Each foot of a toy dinosaur is a hollow shell, open below and in front, that needs three black toes. One design serves both feet: 240,000 a year.

Datum: the sole point under the ankle; x rearward, z up, mm.

- Shell wall 1. Forefoot: half width 9.2 and height 8.6 at x = -18.1; 6.8 and 9 at x = -4.5. Middle toe: half width 3.3, from x = -23 (10.4 high) back to x = -3 (12.4 high).
- A post in the shell, 3.8 across and cored for M2 × 6, ends at z = 3.3 at x = -8.2.
- Windows in the shell's top, one over the middle toe (x = -17.8 to -11) and one at each side (x = -14 to -5.5), should show black.
- An arch under the foot, x = -8 to 2.4 and 2.3 high, stays open.
- Claws must be blunt for age 3 and take 25 N at a tip.

Black ABS needs no paint, so scuffed toes stay black, and one moulding gives all three claws and the patches behind the windows.

The body follows the inside of the shell with 0.15 mm of clearance and goes in from below. Three raised pads stand in the windows. In the middle the body ends at x = -6.4; at the sides this would leave the last 0.9 mm of the side windows open into the hollow foot. So a ledge 1.5 mm thick runs back from the body's top to x = -5 on each side, from 3 mm off the middle outward; nearer the middle it would overhang the screw's boss and catch in the mould. Under the ledges the body's rear face is drafted for the mould's lower half, as the upper half can't reach it. Each claw reaches about 9 mm forward of the shell. The outer two are splayed 13°. The tips end in a rounded nose about 2 mm wide, not a point.

A boss round the post takes the fixing: a 4.2 mm well from below, a 1.3 mm floor, and a recess above in which the post's end sits. The screw then has 4.7 mm of thread in the post, and its head ends 0.3 mm above the sole. The arch cuts away the well's rear wall, so the head shows there and stands up to 0.8 mm in the arch's front slope.

The screw alone is too weak for 25 N pressing down on the middle claw's tip. The toes then pivot on the rear edge of the post's end, 1.9 mm behind the screw's axis and 26 mm behind the tip, and pull the screw with 25 × 26 / 1.9 = 342 N; on the 7.5 mm² under its head that is 45 MPa, and ABS yields at about 40. So epoxy bonds the body to the shell on both sides of the middle toe from x = -22.6 to -18.1: these 80 mm² lie 12 mm ahead of the screw and carry 25 × 24 / 12 = 50 N at 0.6 MPa. It is put on before the toes go in, and the screw holds them while it sets; after that they don't come out again.

The thick toes and the middle are cored from below, which limits sink marks on the black faces. The underside is cut flat at the sole and cleared for the arch.

CAD program (CadQuery, mm):

```python
"""Claws."""

import math
import cadquery as cq

ZINC = 1
DRAFT = 1
CLEAR = 2.2
WELL = 4.2
SCREW_FLOOR = 1.3
FOREFOOT = ((-18.1, 9.2, 8.6), (-4.5, 6.8, 9))  # x, half width, height
MID_TOE = ((-23, 3.3, 10.4), (-16, 3.3, 12.1), (-3, 3.3, 12.4))
MID_WINDOW = (-17.8, -11, 9.2)
ARCH = (-8, 2.4, 2.3)
CLAW_L, CLAW_TIP, CLAW_SPLAY, SIDE_CLAW_Y = 9.3, 1.25, 13, 5.65
SOLE_SCREW = (-8.2, 2)
CLAW_CORING = ((-16.4, -6.1), (-8.9, -4.9), (-8.9, -3.3), (-14.3, -0.7))  # under one side claw
MID_CORING = ((-16.4, -6.1), (-11.6, -5.332), (-11.6, 5.332), (-16.4, 6.1))  # joins the two sides


def row_at(rows, t):
    """The row at t (0 to 1) on the cubic spline that the rows steer."""
    last = len(rows) - 3
    knots, t = [0, 0, 0, *range(last + 1), last, last, last], t * last
    span = min(max(int(t), 0), last - 1)
    near = list(rows[span:span + 4])
    for level in (1, 2, 3):
        for j in range(3, level - 1, -1):
            share = (t - knots[span + j]) / (knots[span + j + 4 - level] - knots[span + j])
            near[j] = [a + (b - a) * share for a, b in zip(near[j - 1], near[j])]
    return near[3]


def skin_point(rows, t, angle):
    x, low, high, half, full, lift = row_at(rows, t)
    c, s = math.cos(angle), math.sin(angle)
    k = (abs(c) ** full + abs(s) ** full) ** (-1 / full)
    return cq.Vector(x, half * c * k, (low + high) / 2 + (high - low) / 2 * (s * k + lift * (1 - (s * k) ** 2)))


def skin(rows, seam=0, count=24, around=20):
    """A smooth body lofted along X."""
    fine = [row_at(rows, k / 200) for k in range(201)]
    run = [0]
    for a, b in zip(fine, fine[1:]):
        run.append(run[-1] + math.hypot(b[0] - a[0], max(abs(q - p) for p, q in zip(a[1:4], b[1:4]))))
    sections = []
    for i in range(count):
        s = run[-1] * i / (count - 1)
        k = min(sum(r <= s for r in run) - 1, 199)
        t = (k + (s - run[k]) / (run[k + 1] - run[k])) / 200
        ring = [skin_point(rows, t, math.radians(seam + 360 * j / around)) for j in range(around)]
        way = ((ring[1] - ring[-1]) * 8 - (ring[2] - ring[-2])) * (1 / 12)
        edge = cq.Edge.makeSpline([*ring, ring[0]], tangents=[way, way], parameters=list(range(around + 1)), scale=False)
        sections.append(cq.Wire.assembleEdges([edge]))
    return cq.Solid.makeLoft(sections)


def prism(points, start, end, draft=0):
    """An outline at height start, drawn to end and narrowing by the draft."""
    return cq.Workplane("XY", origin=(0, 0, start)).polyline(points).close().extrude(end - start, taper=draft)


def oblong(x0, x1, y0, y1):
    return [(x0, y0), (x1, y0), (x1, y1), (x0, y1)]


def rod(at, d, start, end, draft):
    """A pin or hole, d across at start and narrowing by the draft toward end."""
    length = abs(end - start)
    return cq.Solid.makeCone(d / 2, d / 2 - length * math.tan(math.radians(draft)), length, cq.Vector(*at, start), cq.Vector(0, 0, end - start))


def toe(stations, wall=0.0, back=0.0):
    """A drafted arch run through its stations, less a wall; back moves its front face in."""
    wires = []
    for k, (x, half, high) in enumerate(stations):
        half, high, r = half - wall, high - wall, max(1.5 - wall, 0.4)
        arch = cq.Wire.makePolygon(
            [(-half - 0.04, -1, 0), (half + 0.04, -1, 0), (half - 0.04 * high, high, 0), (0.04 * high - half, high, 0)], close=True
        )
        arch = arch.fillet2D(r, [v for v in arch.Vertices() if v.Y > 0])
        lean = cq.Location((x + (0 if k else back), 0, 0), (0, 1, 0), -2 if k else 2)
        wires.append(arch.moved(lean * cq.Location(cq.Plane.named("YZ"))))
    return cq.Workplane(obj=cq.Solid.makeLoft(wires, True))


def arch():
    front, rear, high = ARCH
    points = [(front - 0.6, -1), (front + 1.8, high), (rear - 0.9, high), (rear + 0.4, -1)]
    return cq.Workplane("XZ").polyline(points).close().extrude(12, both=True)


def claw(high, half):
    """Points to -X from its root on the origin."""
    rows = ((-CLAW_L, CLAW_TIP - 0.35, CLAW_TIP + 0.35, 0.3, 2, 0), (-CLAW_L + 0.2, 0.1, 2.9, 1.1, 2, -0.1), (-0.7 * CLAW_L, -0.8, 0.62 * high, half + 0.2, 2.1, -0.3),
            (-0.3 * CLAW_L, -1.6, 0.93 * high, half + 0.8, 2.2, -0.4), (0, -1.8, high, half, 2.3, -0.4), (1.8, -1.8, high - 0.2, half - 0.4, 2.3, -0.4))
    return skin(rows, -90, 14, 16)


def claw_places():
    """Frame, height and half width of each claw."""
    return [
        (cq.Location((MID_TOE[0][0], 0, 0)), 8.9, 1.85),
        *((cq.Location((FOREFOOT[0][0], side * SIDE_CLAW_Y, 0), (0, 0, 1), -side * CLAW_SPLAY), 7.1, 1.95) for side in (-1, 1)),
    ]


gap = ZINC + 0.15
spot, floor = (SOLE_SCREW[0], 0), SOLE_SCREW[1]
front, rear, _ = MID_WINDOW
# the forefoot's plan runs further back at the sides, to lie under the whole of the side windows
plan = prism(oblong(-30, -6.2, -12, 12), -2, 12, DRAFT).union(
    prism(oblong(-30, -4.8, 2.9, 12), -2, 12, DRAFT).mirror("XZ", union=True)
)

# the middle toe's sides are bonded to the shell with epoxy, ahead of x = -18.1
claws = toe(FOREFOOT, gap, 0.4).intersect(plan)
claws = claws.union(toe(MID_TOE, gap, 0.4).intersect(prism(oblong(-30, rear - 0.1, -12, 12), -2, 14, 0.5)))
claws = claws.union(rod(spot, WELL + 2.3, -1, floor + SCREW_FLOOR, DRAFT))
for at, high, half in claw_places():
    claws = claws.union(claw(high, half).moved(at))

side_pad = prism([(-13.3, 3.55), (-6.3, 3.55), (-6.3, 5.3), (-13.3, 6.55)], 5.6, 8.6, 2).faces(">Z").edges().fillet(0.45)
mid_pad = prism(oblong(front + 0.3, rear - 0.3, -1.65, 1.65), 9.5, 12.4, 2).faces(">Z").edges().fillet(0.45)
claws = claws.union(side_pad).union(side_pad.mirror("XZ")).union(mid_pad)

claws = claws.cut(prism(oblong(-40, 20, -20, 20), -20, 0)).cut(arch())

# leaves a ledge 1.5 thick at the rear of each side window, drafted below for the mould's lower half
ledge = prism(oblong(-6.6, 0, 2.8, 12), -1, 6.3, DRAFT)
claws = claws.cut(ledge).cut(ledge.mirror("XZ"))

# cored from below, with the seat of the screw
side_core = prism(CLAW_CORING, -1, 5.8, DRAFT)
claws = claws.cut(prism(MID_CORING, -1, 5.8, DRAFT).union(side_core).union(side_core.mirror("XZ")))
claws = claws.cut(prism(oblong(-21.5, -12.4, -0.8, 0.8), -1, 8.6, 0.6))
for at, high, _ in claw_places():
    claws = claws.cut(prism(oblong(-4.6, -0.8, -1, 1), -1, high / 2, 2).val().moved(at))
claws = (
    claws.cut(rod(spot, WELL, floor, -1, -DRAFT))
    .cut(cq.Workplane("XY").center(*spot).circle(CLEAR / 2).extrude(5))
    .cut(rod(spot, 4.2, floor + SCREW_FLOOR, 13, -2))
)

result = claws
```
